This body holds the two live ends of a 15.5 kV outdoor fuse cutout off an earthed bracket. Datum: the body's axis, with Z = 0 at the lower end and X forward.

- Three steel shanks, 20 mm thick, are cemented in. Side beads reach 12.5 mm from each shank's axis.
- Upper shank: enters at X 17, Z 277.9, runs back and down at 20°, 42 mm deep.
- Lower shank: enters at X 17, Z 19.2, runs back and up at 20°, 42 mm deep.
- Earthed shank: enters at X −42, Z 147.5, runs level, 65 mm deep.
- Cement: at least 3 mm all round, keyed against pull and twist.
- Flat pads, 24 mm wide and up to 14.5 mm thick, start at X 26 on the upper and lower shanks.
- Creepage from live to earthed metal: at least 200 mm.
- Free height: Z −1 to 308.
- Load: 1 kN upward, 107 mm in front of the axis, through the lower shank.
- Rain, sun, frost; 100,000 a year.

Sun, rain and leakage current rule out a surface that can track, so the body is glazed porcelain. It is pressed as wet clay in a split mould, bored while green, glazed and fired once. Shrinkage makes sizes loose, so every fit is a cemented one: 28 mm cavities round 20 mm shanks leave 4 mm of cement.

A recess on each side of every cavity, 14 mm across and buried below the mouth, keys the cement.

The length is 298 mm. A plain surface between the shanks would be too short, so four sheds stand on each side of the middle, up to 90 mm across on a 60 mm core, at 18.7 mm pitch. Their tops slope to shed water.

A plain band, 90 mm across, surrounds the deep earthed shank. It leaves about 18 mm of porcelain beyond the cavity's end. At both ends a 46 mm mouth gives the pads room. The edges of sheds, ends and mouths are rounded, for the glaze and against chipping.

CAD program (CadQuery, mm):

```python
"""Insulator."""

import math

import cadquery as cq

BODY_Z, BODY_L, HEAD_R, SHED_R, CORE_R, NECK_R = 60, 298, 40, 45, 30, 33
SHED_PITCH, LOWER_SHED, UPPER_SHED, BAND = 18.7, 64, 187, (122, 177)
MOUTH_D, MOUTH_X, MOUTH_IN, MOUTH_R, RIM_R = 46, 14, 10, 20, 2
CAVITY_D, END_IN, MOUNT_IN = 28, 32, 55  # depths from the cement's top to the centre of the round floor
RECESS = (14, 11)
KEY_TOP = 13
TILT = 20
KNEE_X = 32
END_OUT = 16
TOP_PAD = 14.5
BOTTOM_PAD = 9.5
MOUNT_X = -72
MOUNT_Z = 207.5
MOUNT_OUT = 30
PIVOT = cq.Vector(118, 0, 27.5)
HINGE_TOP = 41.5
HINGE_Z = PIVOT.z + HINGE_TOP
HOOD_Z = 354
HOOD_T = 1.9
LEAF_T = 1.52
TOP_KNEE_Z = HOOD_Z - HOOD_T - LEAF_T - TOP_PAD / 2
TOP_SHANK = cq.Location((KNEE_X, 0, TOP_KNEE_Z), (0, 1, 0), -TILT)
BOTTOM_SHANK = cq.Location((KNEE_X, 0, HINGE_Z + BOTTOM_PAD / 2), (1, 0, 0), 180) * cq.Location((0, 0, 0), (0, 1, 0), -TILT)
MOUNT_SHANK = cq.Location((MOUNT_X, 0, MOUNT_Z), (0, 0, 1), 180)
CAVITIES = [shank * cq.Location((-out, 0, 0), (0, 1, 0), 90) for shank, out in ((TOP_SHANK, END_OUT), (BOTTOM_SHANK, END_OUT), (MOUNT_SHANK, MOUNT_OUT))]


def outline(corners):
    """A closed profile on XZ through corners (x, z, radius); the first corner is sharp."""
    points = [cq.Vector(x, z, 0) for x, z, _ in corners]
    arcs = []
    for i, (p, (_, _, r)) in enumerate(zip(points, corners)):
        u = (points[i - 1] - p).normalized()
        v = (points[(i + 1) % len(points)] - p).normalized()
        half = u.getAngle(v) / 2
        reach = r / math.tan(half)
        middle = p + (u + v).normalized() * (r / math.sin(half) - r)
        arcs.append([p + u * reach, middle, p + v * reach])

    # where two roundings use up the whole side between them, they meet halfway
    for i in range(len(arcs) - 1):
        end, start = arcs[i][2], arcs[i + 1][0]
        if (start - end).dot(points[i + 1] - points[i]) <= 0:
            arcs[i][2] = arcs[i + 1][0] = (end + start) * 0.5

    at = points[0]
    profile = cq.Workplane("XZ").moveTo(at.x, at.y)
    for start, middle, end in arcs[1:]:
        if (start - at).Length > 1e-6:
            profile = profile.lineTo(start.x, start.y)
        if (end - start).Length > 1e-6:
            profile = profile.threePointArc((middle.x, middle.y), (end.x, end.y))
        at = end
    return profile.close()


def capsule(d, z0, z1, y=0):
    """An upright rod with round ends, whose centres lie at z0 and z1."""
    r = d / 2
    k = r * math.sqrt(0.5)
    return (
        cq.Workplane("YZ")
        .moveTo(0, z0 - r)
        .threePointArc((k, z0 - k), (r, z0))
        .lineTo(r, z1)
        .threePointArc((k, z1 + k), (0, z1 + r))
        .close()
        .revolve(360, (0, 0, 0), (0, 1, 0))
        .translate((0, y, 0))
    )


def keyed(d, depth, out, key):
    """A shank or its cavity, along z; the cement's top is z = 0. A buried key on each side holds against pull and twist."""
    rod = capsule(d, -depth, out)
    for side in (-1, 1):
        rod = rod.union(capsule(key[0], 2 - depth, -KEY_TOP, side * key[1]))
    return rod


def shed(z, tip, below=CORE_R, above=CORE_R):
    return [(below, z, 3.5), (tip, z, 3), (tip, z + 6.5, 4), (above, z + 11, 4.5)]


lower, upper = ([z + i * SHED_PITCH for i in range(-1, 4)] for z in (LOWER_SHED, UPPER_SHED))
body = outline([
    (0, 0, 0), (HEAD_R, 0, 4), (HEAD_R, 35, 4), (NECK_R, 39, 4),
    *shed(lower[0], HEAD_R, below=NECK_R), *shed(lower[1], SHED_R), *shed(lower[2], SHED_R), *shed(lower[3], SHED_R, above=NECK_R),
    (NECK_R, BAND[0] - 1, 4), (SHED_R, BAND[0] + 2, 9), (SHED_R, BAND[1] - 3, 9), (NECK_R, BAND[1] + 2, 4),
    *shed(upper[1], SHED_R, below=NECK_R), *shed(upper[2], SHED_R), *shed(upper[3], SHED_R), *shed(upper[4], HEAD_R, above=NECK_R),
    (NECK_R, 259, 4), (HEAD_R, 262, 4), (HEAD_R - 1, BODY_L - 2, 12), (15, BODY_L, 80), (0, BODY_L, 0),
]).revolve(360, (0, 0, 0), (0, 1, 0))

for z, r in ((MOUTH_IN, -MOUTH_D / 2), (BODY_L - MOUTH_IN, MOUTH_D / 2)):
    mouth = outline([
        (MOUTH_X, z, 0), (MOUTH_X, z + r, MOUTH_R), (MOUTH_X + HEAD_R, z + r, 0), (MOUTH_X + HEAD_R, z, 0),
    ]).revolve(360, (0, z, 0), (1, z, 0))
    body = body.cut(mouth)
# only the rims of the mouths are free curves; all other edges are lines and circles
body = body.edges("%BSPLINE").fillet(RIM_R)

for cavity, depth in zip(CAVITIES, (END_IN, END_IN, MOUNT_IN)):
    place = cq.Location((0, 0, -BODY_Z)) * cavity
    body = body.cut(cq.Workplane(obj=keyed(CAVITY_D, depth, HEAD_R, RECESS).val().moved(place)))

result = body
```
